A drone's satellite receiver and compass stand on a thin mast, clear of the power wiring. The mast's lower end rests on the floor of a socket in the foot, 5.1 mm in bore and 20 mm deep; measure heights from that floor. At the top, a seat has a 5.1 mm socket, 9 mm deep, whose floor lies at 120 mm. One M3 set screw in each socket, at 16 and 115 mm, comes from the tail side and must fix the compass's heading. Seat and receiver weigh 28 g, centred at 125 mm. The rotors shake the frame at about 80 Hz in a hover. Nothing magnetic may be used, and 100 are made a year.

The sockets ask for a 5 mm mast, 120 mm long. Within that diameter only the material and section can add stiffness, so I take solid 7075-T6 rod. It is non-magnetic, and set screws can't crush it as they could a tube.

Two flats, 0.5 mm deep, give each M3 screw a land 3 mm wide. Both are milled in one holding, so they lie in line and set foot and seat to the same heading. Each is 6.35 mm long, which allows the screw to sit 1.7 mm high or low.

The load's centre is 105 mm above the foot. The stiffness is 3 × 71,700 × 30.7 / 105³ = 5.7 N/mm, which with 28 g gives about 70 Hz. That is close to the rotors' 80 Hz, so the mast must be tried in a hover. The rod is deburred and anodised against weather.

The model, in CadQuery:

```python
"""Mast."""

import cadquery as cq

ARM_Z = 310
CLAMP_H = 10
HUB_T, PLATE_T = 1.6, 1.6  # the hub plates; deck and isolator plate
HUB_TOP_Z = ARM_Z + CLAMP_H + HUB_T
DECK_RISE = 20
DECK_Z = HUB_TOP_Z + DECK_RISE
DECK_TOP_Z = DECK_Z + PLATE_T
MAST_D = 5
MAST_L = 120
FOOT_H = 38
FOOT_SOCKET, FOOT_SET_Z = 20, 34
MAST_FLAT_DEPTH, MAST_FLAT_L = 0.5, 6.35  # the set screws of foot and seat bear on flats, which give the compass its heading
SEAT_H = 11
SEAT_SOCKET = 9
SEAT_SET_Z = 7
MAST_Z = DECK_TOP_Z + FOOT_H - FOOT_SOCKET
SEAT_TOP_Z = MAST_Z + MAST_L + SEAT_H - SEAT_SOCKET
MAST_FLAT_ZS = (DECK_TOP_Z + FOOT_SET_Z - MAST_Z, SEAT_TOP_Z - SEAT_SET_Z - MAST_Z)

flats = (
    cq.Workplane("XZ", origin=(0, -MAST_D / 2, 0))
    .pushPoints([(0, z) for z in MAST_FLAT_ZS])
    .rect(MAST_D, MAST_FLAT_L)
    .extrude(MAST_FLAT_DEPTH, both=True)
)
mast = cq.Workplane("XY").circle(MAST_D / 2).extrude(MAST_L).cut(flats)

result = mast
```
